Closes a mini quadcopter's underside ahead of its battery. 200,000 a year. Datum: ground level, midway between the rotors; y runs to the tail, z up.
- Frame: deck underside at z 25.6, front edge at y −38, with an opening 28 mm wide back to y −32.8. Two 2.9 mm bosses at x ±9.6, y −26 end at z 24.8.
- Nose: two 2.9 mm bosses at x ±7, y −35.6 end at z 48.8. Its camera slot, 21.1 mm wide and open from the front back to y −39.2, has walls that end at z 30.3, where the cover carries them on. Each side wall has a slot for a camera pin, open downward and at least 4.2 mm wide. All four bosses take 1.4 x 6 mm screws from below.
- Camera: 4 mm pins on a cross axis at y −50.5, z 40.4, ending at x ±11.5. Carry them until the nose closes over them, and stop the camera's round face, 20.2 mm across and 11.8 to 13.1 mm from the pivot, when it looks straight down.
- Flow sensor: 6 x 6 x 2.6 mm, lens 4.6 mm across and 1.6 mm high, looking down at y −19.6.
- Battery: front at y −12.3, with a slot 2.2 mm wide and 3.2 mm deep at x 12.8. Upside down, it must stop before its poles, 1.3 mm behind its front, meet springs reaching y −10.2. These two springs, 4.8 mm wide at x ±4.3, come down through the deck at y −14.3 and need a way through the cover's rear.
- Keep 9 mm off the ground.

One cover has to serve five neighbours while adding little weight to a flying craft, so it is a PP injection moulding with 0.7 mm walls, drawn vertically.

The screws sit in deep wells. Each head bears on a 1.2 mm floor, which leaves 4.8 mm of a 6 mm screw in the boss. A cup 0.8 mm deep above each floor centres the boss. The two front wells rise as chimneys through the deck's opening to the nose's high bosses.

Two uprights cradle the camera's pins from below, and a small block meets the face's rim at straight down.

The sensor is pressed between four crush ribs, 5.8 mm across for a 6 mm body, over a window for its lens.

A key 1.2 mm wide runs back to y −9.8. It enters the slot of a battery that is the right way up. An inverted one stops there with its poles at y −8.5, 1.7 mm short of the springs.

The part in build123d (millimetres):

```python
"""Belly cover."""

from math import radians, tan
from build123d import *

WALL = 0.7  # the airframe is PP, since walls this thin don't fill in ABS
DRAFT = 1.0
DEEP_DRAFT = 0.6
SEAM = 0.15
FLOOR_Z = 25.6
SEAM_Y = -13.0
SLOT_X, SLOT_Y = 10.55, -39.2
CHEEK_Z = 30.3
BELLY_X, BELLY_Z, BELLY_EDGE = 15.4, 10.8, 1.6
CHIN = [(-52.5, 29.5), (-36.5, 18.0), (-23.0, BELLY_Z)]
DECK_FRONT_Y = -38.0
KEY_X = 12.8
KEY_W = 1.2
KEY_L = 3.2
CONTACT_X = 4.3
CONTACT_W = 4.8
CONTACT_ROOM = CONTACT_X + CONTACT_W / 2 + 0.6
CONTACT_SILL_Z = 12.4
BITE = 0.2
PIVOT_Y = -50.5
PIVOT_Z = 40.4
FACE_R = 10.1
TRUNNION_D = 4.0
TRUNNION_PLAY = 0.12
UPRIGHT_T = 1.5
FLOW_W = 6.0
LENS_D = 4.6
LENS_H = 1.6
FLOW_Y = -19.6
CLEAR_D = 1.55
BOSS_D = 3.0
PAN_D = 2.7
NOSE_SCREWS, BELLY_SCREWS = [(-7.0, -35.6), (7.0, -35.6)], [(-9.6, -26.0), (9.6, -26.0)]
WELL_D, WELL_FLOOR, SPIGOT_L = PAN_D + 0.5, 1.2, 0.8  # those four lie in wells of the belly cover, whose cups take the bosses' ends
NOSE_BOSS_Z, BELLY_BOSS_Z = 48.8, FLOOR_Z - SPIGOT_L
LOW = (Align.CENTER, Align.CENTER, Align.MIN)


def lean(height, angle=DRAFT):
    return height * tan(radians(angle))


def turned(profile, angle=360):
    """A solid of revolution about z, from its (r, z) corners."""
    with BuildPart() as solid:
        with BuildSketch(Plane.XZ):
            Polygon(*profile, align=None)
        revolve(axis=Axis.Z, revolution_arc=angle)
    return solid.part


def post(d, foot, tip, draft=DEEP_DRAFT):
    """A round boss or core pin on the z axis, d across at its tip and wider toward its foot."""
    return turned([(0, foot), (d / 2 + lean(abs(tip - foot), draft), foot), (d / 2, tip), (0, tip)])


def slab(profile, x0, x1):
    """A (y, z) outline, drawn out from x0 to x1."""
    with BuildPart() as solid:
        with BuildSketch(Plane.YZ.offset(x0)):
            Polygon(*profile, align=None)
        extrude(amount=x1 - x0, dir=(1, 0, 0))
    return solid.part


def rib(profile, width):
    """An (x, z) outline, drawn out to both sides of y = 0."""
    with BuildPart() as solid:
        with BuildSketch(Plane.XZ):
            Polygon(*profile, align=None)
        extrude(amount=width / 2, both=True)
    return solid.part


def block(x0, x1, y0, y1, foot, tip, draft=0.0):
    """A box with these sides at its foot, which narrows by the draft toward its tip."""
    with BuildPart() as solid:
        with BuildSketch(Plane.XY.offset(foot)):
            with Locations(((x0 + x1) / 2, (y0 + y1) / 2)):
                Rectangle(abs(x1 - x0), abs(y1 - y0))
        extrude(amount=tip - foot, taper=draft)
    return solid.part


def belly(inset=0.0):
    """The belly cover's outer body; with an inset, the room in it."""
    top, slope = CHEEK_Z + 2, (CHIN[0][1] - CHIN[1][1]) / (CHIN[1][0] - CHIN[0][0])
    keel = [(y, z + inset * k) for (y, z), k in zip(CHIN, (1.2, 1.2, 1))]
    with BuildPart() as solid:
        with BuildSketch(Plane.YZ) as side:
            Polygon((keel[0][0] - 6, keel[0][1] + 6 * slope), *keel[1:], (0, keel[2][1]), (0, top + 6), (keel[0][0] - 6, top + 6), align=None)
            fillet(side.vertices().sort_by(Axis.Y)[:3].sort_by(Axis.X)[:2], 8)
        extrude(amount=20, both=True)
        add(rib([(inset - BELLY_X - lean(10, DEEP_DRAFT), CHEEK_Z + 10), (BELLY_X - inset + lean(10, DEEP_DRAFT), CHEEK_Z + 10), (BELLY_X - inset - lean(CHEEK_Z, DEEP_DRAFT), 0),
                 (inset - BELLY_X + lean(CHEEK_Z, DEEP_DRAFT), 0)], 140), mode=Mode.INTERSECT)
        fillet([e for e in solid.edges() if abs(e.center().X) > BELLY_X - 2 and e.center().Y < -1 and e.center().Z < FLOOR_Z + 2], BELLY_EDGE - inset)
        add(block(-20, 20, CHIN[0][0] + inset * 2.5, SEAM_Y - inset, CHEEK_Z + inset, BELLY_Z - 1, DEEP_DRAFT), mode=Mode.INTERSECT)
    return solid.part


WELLS = [(place, NOSE_BOSS_Z) for place in NOSE_SCREWS] + [(place, BELLY_BOSS_Z) for place in BELLY_SCREWS]


def well_bore(boss_z):
    """A screw's well from below, its hole, and the cup with a lead-in that takes the end of its boss."""
    seat, r, cup = boss_z - WELL_FLOOR, WELL_D / 2, BOSS_D / 2
    return turned([(0, BELLY_Z), (r + lean(seat - BELLY_Z, DEEP_DRAFT), BELLY_Z), (r, seat), (CLEAR_D / 2, seat), (CLEAR_D / 2, boss_z), (cup, boss_z),
                   (cup, boss_z + SPIGOT_L / 2), (cup + 0.3, boss_z + SPIGOT_L), (0, boss_z + SPIGOT_L)])


wide = TRUNNION_D / 2 - 0.05
with BuildPart() as wells:  # two are screwed to the deck, and two rise as chimneys to the nose's roof
    for place, boss_z in WELLS:
        with Locations(place):
            add(post(WELL_D + 2 * WALL, BELLY_Z, boss_z + SPIGOT_L))
    for x, y in NOSE_SCREWS:
        add(block(x - 1.6, x + 1.6, SLOT_Y + 0.3, y, BELLY_Z, CHEEK_Z, DEEP_DRAFT))
    add(belly(WALL / 2) + block(-20, 20, SLOT_Y, 0, FLOOR_Z, 60), mode=Mode.INTERSECT)
with BuildPart() as inside:  # the uprights' roots and the flow sensor's pocket
    for sx in (-1, 1):
        add(block(sx * (SLOT_X + 0.3), sx * (SLOT_X + UPRIGHT_T), PIVOT_Y - wide, PIVOT_Y + wide, CHEEK_Z - 4, CHEEK_Z, DEEP_DRAFT))
    half = FLOW_W / 2 + 0.1 + WALL
    add(block(-half, half, FLOW_Y - half, FLOW_Y + half, BELLY_Z, BELLY_Z + WALL + LENS_H + 2.2, DEEP_DRAFT))
    add(belly(WALL / 2), mode=Mode.INTERSECT)
with BuildPart() as room:
    add(belly(WALL))
    add(block(-SLOT_X - WALL, SLOT_X + WALL, -70, SLOT_Y + WALL, CHEEK_Z, BELLY_Z, -DEEP_DRAFT), mode=Mode.SUBTRACT)
with BuildPart() as cover:
    add(belly())
    add(room.part, mode=Mode.SUBTRACT)
    add(inside.part)
    add(block(-20, 20, DECK_FRONT_Y - SEAM, 0, FLOOR_Z, CHEEK_Z + 1), mode=Mode.SUBTRACT)
    add(wells.part)
    add(block(-SLOT_X, SLOT_X, -70, SLOT_Y, CHEEK_Z, BELLY_Z, -DEEP_DRAFT), mode=Mode.SUBTRACT)
    add(block(KEY_X - KEY_W / 2, KEY_X + KEY_W / 2, SEAM_Y - 0.6, SEAM_Y + KEY_L, FLOOR_Z, BELLY_Z + WALL, DEEP_DRAFT))  # the battery's key
    # uprights that cradle the trunnions until the nose closes their bearings, and the stop of the camera's tilt
    upright = [(PIVOT_Y - wide + 0.05, CHEEK_Z - 0.3), (PIVOT_Y + wide - 0.05, CHEEK_Z - 0.3), (PIVOT_Y + wide - 0.17, PIVOT_Z - 1.3), (PIVOT_Y - wide + 0.17, PIVOT_Z - 1.3)]
    with BuildPart():
        for sx in (-1, 1):
            add(block(sx * SLOT_X, sx * (SLOT_X + UPRIGHT_T - 0.05), PIVOT_Y - 5, PIVOT_Y + 5, CHEEK_Z - 1, PIVOT_Z, DEEP_DRAFT))
        add(slab(upright, -15, 15), mode=Mode.INTERSECT)
        with Locations((0, PIVOT_Y, PIVOT_Z)):
            Cylinder(TRUNNION_D / 2 + TRUNNION_PLAY, 30, rotation=(0, 90, 0), mode=Mode.SUBTRACT)
    add(block(-1.5, 1.5, PIVOT_Y + FACE_R + 0.02, SLOT_Y + 0.4, CHEEK_Z - 2.6, CHEEK_Z))
    # the notch for the battery contacts, the module's seat with its four crush ribs, the lens's window and the screws' holes
    add(block(-CONTACT_ROOM, CONTACT_ROOM, SEAM_Y - 1.6, 0, CONTACT_SILL_Z, FLOOR_Z + 1, -DRAFT), mode=Mode.SUBTRACT)
    with Locations((0, FLOW_Y, BELLY_Z + WALL + LENS_H)):
        Box(FLOW_W + 0.2, FLOW_W + 0.2, 3, align=LOW, mode=Mode.SUBTRACT)
        with PolarLocations((FLOW_W - BITE) / 2 + 0.4, 4):
            add(turned([(0, 0), (0.4, 0), (0.4, 1.6), (0.15, 2.2), (0, 2.2)]))
    with Locations((0, FLOW_Y)):
        add(turned([(0, BELLY_Z), (2.2, BELLY_Z), (1.3, BELLY_Z + WALL), (LENS_D / 2 + 0.5, BELLY_Z + WALL), (LENS_D / 2 + 0.5, BELLY_Z + 4), (0, BELLY_Z + 4)]), mode=Mode.SUBTRACT)
    for place, boss_z in WELLS:
        with Locations(place):
            add(well_bore(boss_z), mode=Mode.SUBTRACT)

result = cover.part
```
